Top half of a survey drone's fuselage, 120 a year. Datum: y aft from the nose, z up from the ground, x from the middle.

- Meets the lower shell at z 165, from y 4 to 915. Half widths there: 37 at y 30, 92 at 160, 110 at 360, 90 at 560, 64 at 780, 55 at 915.
- Clears a battery handle up to z 232 at y 290, and a receiver up to z 209 at y 800.
- Passes these across both sides: a 27 mm wing tube (y 505, z 234), an 8 mm rod (595, 232), a 6 mm aerial socket (470, 234) and a loom needing 22 mm (569, 234). None may load the shell.
- Takes two flush hatches on the middle line: 153.2 x 236.2 centred at y 291.5, and 85.2 x 231.2 at y 784, corner radius 9.6.
- Holds a 12 mm switch on the crown at y 450.
- Is bonded to the tail cone's spigot from y 887 and to a frame at y 648 to 681. Between them the two shells carry the tail: about 1 kg, centred near y 1135, at up to 3.8 g.
- Sees 590 Pa of air pressure, showers and strong sun.
- No closed steel moulds.

The shell keeps out weather and, with the lower shell, carries the tail. At the middle of the rear hatch, 0.35 m ahead of the tail's centre, that is 1 x 9.81 x 3.8 x 0.35 = 13 N m. The open section of the two shells there has a modulus of about 6,400 mm3 at the hatch's edge, so it sees 2.0 MPa, and ASA bears some 40. A 1.2 mm wall is enough; ASA also stands up to sunlight. Forming stretches the sheet to about 1.5 times its area, so it must start 1.8 mm thick: 1.2 mm sheet would end at 0.8. A plug pushes the sheet into the tool, or the crown would come out thin and the edges thick. At 120 a year one hollow forming tool is affordable, and it gives the outside its accurate face.

The edge lies on the widest line, z 165, and the sides lean in by 2 degrees, so the shell leaves its tool in one pull. The crown rises to z 261 at y 460, above the wing tube, whose top is at 247.5. It then falls to 204 at the rear joint.

Everything else is cut after forming. The hatch openings are 154 x 237 and 86 x 232 mm, which leaves a 0.4 mm gap all round. The side holes are 28, 9, 7 and 22 mm. The first three are 1 mm larger than what passes, so that the wing's tube and rod do not bear on thin sheet. The switch gets a 12.2 mm hole, square to the surface.

The model, in FreeCAD:

```python
"""Upper shell."""

import math

import FreeCAD as App
import Part
from FreeCAD import Vector

SHELL = 1.2
TRIM = 0.09
NOSE_Y, JOINT_Y, TAIL_END, SEAM_Z = 4, 915, 1234, 165  # the tail cone is a piece of its own
POD_ROWS = [  # y, half width, bottom, widest line, top, lean of the lower sides, fullness below and above (2: an ellipse)
    (0, 5, 160, SEAM_Z, 170, 0, 2, 2), (8, 16, 149, SEAM_Z, 180, 0, 2, 2), (30, 37, 135, SEAM_Z, 189, 0, 2, 2),
    (80, 66, 123, SEAM_Z, 204, 0, 2.2, 2), (160, 92, 118, SEAM_Z, 224, 0, 2.5, 2), (260, 106, 117, SEAM_Z, 240, 0, 2.8, 2),
    (360, 110, 120, SEAM_Z, 252, 1, 3.2, 2.1), (460, 105, 122, SEAM_Z, 261, 3, 3.8, 2.3), (560, 90, 120, SEAM_Z, 260, 7, 4.5, 2.6),
    (660, 75, 117, SEAM_Z, 245, 8, 5, 2.8), (780, 64, 117, SEAM_Z, 224, 5, 5, 2.7), (JOINT_Y, 55, 117, SEAM_Z, 204, 3, 4.2, 2.6),
    (1020, 48, 118, 162, 195, 1, 3, 2.4), (1130, 40, 122, 159, 191, 0, 2.3, 2.2), (TAIL_END, 29, 129, 158, 187, 0, 2, 2)]
TIP = -1  # the body closes roundly toward this station
DRAFT = math.tan(math.radians(2))
DENSITY = 4
FRONT_HATCH, REAR_HATCH = (173, 410, 77), (668, 900, 43)  # from, to, half width
HATCH_R = 10
SWITCH_Y = 450
SWITCH_D = 12
JOINER_Y = 505
JOINER_Z = 234
SLEEVE = (27, 25.1)
ROD_Y = 595
ROD_Z = 232
ROD_D = 8
ROOT_PLUG_Y, ROOT_PLUG_Z, CABLE_HOLE, AERIAL_Y, AERIAL_PLUG = 569, 234, 22, 470, (6, 8)


def pace(station):
    return math.sqrt(station - TIP)


KNOTS = [pace(r[0]) for r in POD_ROWS]
RATES = [[(v - u) / (q - p) for u, v in zip(a[1:], b[1:])]
         for a, b, p, q in zip(POD_ROWS, POD_ROWS[1:], KNOTS, KNOTS[1:])]
SLOPES = [RATES[0]]
for before, after in zip(RATES, RATES[1:]):
    SLOPES.append([2 * p * q / (p + q) if p * q > 0 else 0 for p, q in zip(before, after)])
SLOPES.append(RATES[-1])


def row(station):
    """The sizes at a station, on curves that pass through the rows and never overshoot them."""
    place = pace(station)
    k = min(max(sum(knot <= place for knot in KNOTS) - 1, 0), len(POD_ROWS) - 2)
    h = KNOTS[k + 1] - KNOTS[k]
    t = (place - KNOTS[k]) / h
    return [(1 + 2 * t) * (1 - t) ** 2 * a + t * (1 - t) ** 2 * h * p + t * t * (3 - 2 * t) * b + t * t * (t - 1) * h * q
            for a, b, p, q in zip(POD_ROWS[k][1:], POD_ROWS[k + 1][1:], SLOPES[k], SLOPES[k + 1])]


def stations(start, end):
    """Stations for a loft: so many to a row, and closer toward its ends and toward a round tip."""
    a, b = pace(start), pace(end)
    count = round(DENSITY * len(POD_ROWS) * (b - a) / (KNOTS[-1] - KNOTS[0]))
    extra = (0.3, 0.6, 1.5)
    steps = sorted([*range(count + 1), *extra, *(count - k for k in extra)])
    return [TIP + (a + (b - a) * k / count) ** 2 for k in steps]


def point(y, u):
    """A point of the section at y, which runs round it as u goes from -1 to 1."""
    half, bottom, middle, top, lean, below, above = row(y)
    c, s = math.cos(math.pi * u), math.sin(math.pi * u)
    n, high, lean = (above, top - middle, 0) if s > 0 else (below, middle - bottom, lean)
    reach = (abs(c) ** n + abs(s) ** n) ** (-1 / n)
    width = half - lean * (reach * s) ** 2 - DRAFT * high * abs(reach * s)
    return Vector(width * reach * c, y, middle + high * reach * s)


def normal(y, u):
    across = point(y, u + 1e-3) - point(y, u - 1e-3)
    return (point(y + 0.05, u) - point(y - 0.05, u)).cross(across).normalize()


def inner(y, u, inset):
    """The point of that section which lies `inset` under the surface."""
    if not inset:
        return point(y, u)
    n = normal(y, u)
    flat = Vector(n.x, 0, n.z)
    return point(y, u) - flat * (inset / flat.dot(flat))


def flank(y, start, end, inset=0):
    """Points along the upper half of a section, with both ends trimmed to the seam."""
    run = [inner(y, start + (end - start) * k / 16, inset) for k in range(17)]
    for p in (run[0], run[-1]):
        p.z = SEAM_Z + TRIM
    return run


def spline(run):
    curve = Part.BSplineCurve()
    curve.interpolate(Points=run, Parameters=[float(k) for k in range(len(run))])
    return curve.toShape()


def section(y):
    """A closed outline: a spline along the outside and the inside, and lines between them."""
    outside, inside = flank(y, 0, 1), flank(y, 1, 0, SHELL)
    return Part.Wire([
        spline(outside),
        Part.LineSegment(outside[-1], inside[0]).toShape(),
        spline(inside),
        Part.LineSegment(inside[-1], outside[0]).toShape(),
    ])


def along_x(y, z, d, reach=500):
    return Part.makeCylinder(d / 2, 2 * reach, Vector(-reach, y, z), Vector(1, 0, 0))


def hatch_opening(hatch):
    start, end, half = hatch
    bottom, top = SEAM_Z + 10, 300
    box = Part.makeBox(2 * half, end - start, top - bottom, Vector(-half, start, bottom))
    corners = [e for e in box.Edges if e.BoundBox.ZLength > 1]
    return box.makeFillet(HATCH_R, corners)


WING_HOLES = [(JOINER_Y, JOINER_Z, SLEEVE[0] + 1), (ROOT_PLUG_Y, ROOT_PLUG_Z, CABLE_HOLE), (ROD_Y, ROD_Z, ROD_D + 1), (AERIAL_Y, ROOT_PLUG_Z, AERIAL_PLUG[0] + 1)]

# solid, not ruled, not closed, degree up to 8
shell = Part.makeLoft([section(y) for y in stations(NOSE_Y + TRIM, JOINT_Y - TRIM)], True, False, False, 8)

for hatch in (FRONT_HATCH, REAR_HATCH):
    shell = shell.cut(hatch_opening(hatch))
for hole in WING_HOLES:
    shell = shell.cut(along_x(*hole))

# the switch sits on the fuselage's back, square to it
up = normal(SWITCH_Y, 0.5)
shell = shell.cut(Part.makeCylinder((SWITCH_D + 0.2) / 2, 10, point(SWITCH_Y, 0.5) - up * 5, up))

result = shell
Part.show(result)
```
